To fasten a bracelet with one hand, this piece joins the chain's last link to a hole in the head of an ornamental plate. The hole is 6.5 mm wide in 2.5 mm metal, with a 4.25 mm strip between it and the outer edge. About 25 mm further along the chain, the last link is a closed oval of 2.5 mm wire, thinned to 1.58 mm at its sides, which stands on edge, square to the plate. The wearer can spare at most 10 mm of slack for fastening and release. A snag pulls with 50 N and must not bend it for good. It touches skin, so no nickel and under 0.05 % lead, and cost rules out moving parts. Yearly need: 3,000.

With moving parts ruled out, I bend one length of half-hard brass wire into an open J with an eye at the other end. The brass is C260, copper and zinc with no nickel added. The grade alone allows 0.07 % lead, so the wire must be bought with a certificate of under 0.05 %.

The J has a 4.3 mm centre-line radius, so its mouth is 6.1 mm and clears the plate by 3.6 mm. A 5.5 mm straight leg brings the reach to 8.6 mm from the bottom of the bend. That passes the 4.25 mm strip with as much again to spare, and stays inside the 10 mm of slack. Nothing locks it: slack gathered at the hook can free it.

The wire is 2.5 mm. 50 N on an arm of 4.3 mm bends it to 140 MPa, about 190 with curvature and direct pull, against 330. Wire of 2 mm would yield.

The link stands on edge, as the J does, so the eye is turned a quarter turn from the J. It is 3.7 mm inside. Its tail is pinched cold to a 0.8 mm gap, half the link's thinnest place, and the wire keeps its drawn strength. Both wire ends are chamfered 0.3 mm.

The model, in FreeCAD:

```python
"""Hook. The eye stands a quarter turn from the J; its tail is pinched toward the back to keep the last link."""

from math import cos, radians, sin
import FreeCAD as App
import Part
from FreeCAD import Vector

LINK_WIRE = 2.5
HOOK_WIRE = LINK_WIRE
HOOK_BACK = 19.3
J_R = 4.3
J_LEG = 5.5
EYE_R, EYE_TAIL, EYE_PINCH = 3.1, 8, 21  # pinched until the gap is less than a link measures at its flat
TIP_CHAMFER = 0.3

X = Vector(1, 0, 0)


def wire_section(x):
    """Round section of the wire, across the back at x."""
    return Part.Face(Part.Wire(Part.makeCircle(HOOK_WIRE / 2, Vector(x, 0, 0), X)))


eye_bend = wire_section(HOOK_BACK).revolve(Vector(HOOK_BACK, 0, EYE_R), Vector(0, -1, 0), 180 + EYE_PINCH)
eye_tail = Part.makeCylinder(
    HOOK_WIRE / 2,
    EYE_TAIL,
    Vector(HOOK_BACK - EYE_R * sin(radians(EYE_PINCH)), 0, EYE_R + EYE_R * cos(radians(EYE_PINCH))),
    Vector(-cos(radians(EYE_PINCH)), 0, -sin(radians(EYE_PINCH))),
)

j_leg = Part.makeCylinder(HOOK_WIRE / 2, J_LEG, Vector(0, 2 * J_R, 0), X)
j_bend = wire_section(0).revolve(Vector(0, J_R, 0), Vector(0, 0, -1), 180)
back = Part.makeCylinder(HOOK_WIRE / 2, HOOK_BACK, Vector(0, 0, 0), X)

hook = back.multiFuse([j_bend, j_leg, eye_bend, eye_tail]).removeSplitter()
tip_edges = [e for f in hook.Faces if isinstance(f.Surface, Part.Plane) for e in f.Edges]
hook = hook.makeChamfer(TIP_CHAMFER, tip_edges)

result = hook
Part.show(result)
```
